On a robot's forearm a steel yoke swings on a steel pin, and metal must not rub on metal there. Design the bush that goes between them, one on each side of the rod.

Measure from the rod's side along the pin. The pin is 3.95 across, and its head begins at 3.4 mm; on the rod's other side a clip in the pin's groove stands at about the same distance instead. The yoke's leg is 1.9 thick, has a 6.2 hole, and should run between about 1.2 and 3.1, clear of both rod and head. Each leg pulls 40 N in service and 72 N while a fitter spreads the rods. It swings up to 50° either way with every pick, two shifts a day, without oil. 480 a year.

Acetal runs dry on both pin and yoke, and a bush this small is turned, reamed and parted off from bar in seconds.

The bore is 4.0 on the 3.95 pin and the body 6.0 in the 6.2 hole, so it can turn on either surface. That leaves a 1 mm wall. In service the pressure is 40 / (3.95 × 1.9) = 5.3 MPa, modest for acetal; wear over two shifts is still to be tested.

A flange 9 across and 1 thick stands between yoke and rod and keeps the leg from scraping the rod. Overall length is 3.2 in a space of 3.4, so there is 0.1 free at each end. The body then stands about 0.2 past the leg, and the pin's head or clip meets plastic before it can pinch the yoke.

The model, in CadQuery:

```python
"""Spring roller. Rolls between pin and yoke; its flange keeps the yoke off the rod.

z = 0 is the flange's face toward the rod, 0.1 off the rod's side, and z runs outward along the pin.
ROLLER_Y and YOKE_Y are measured from the rod's axis.
"""

import cadquery as cq

ROD_D = 12
PIN_D = 4
ROLLER_D, ROLLER_FLANGE_D, ROLLER_FLANGE_T, ROLLER_PLAY = 6, 9, 1, 0.1
YOKE_T = 1.9
ROLLER_Y = ROD_D / 2 + ROLLER_PLAY
YOKE_Y = ROLLER_Y + ROLLER_FLANGE_T + ROLLER_PLAY + YOKE_T
ROLLER_W = YOKE_Y + 2 * ROLLER_PLAY - ROLLER_Y

roller = (
    cq.Workplane("XY")
    .circle(ROLLER_FLANGE_D / 2)
    .extrude(ROLLER_FLANGE_T)
    .union(cq.Workplane("XY").circle(ROLLER_D / 2).extrude(ROLLER_W))
    .faces(">Z")
    .workplane()
    .hole(PIN_D)
)

result = roller
```
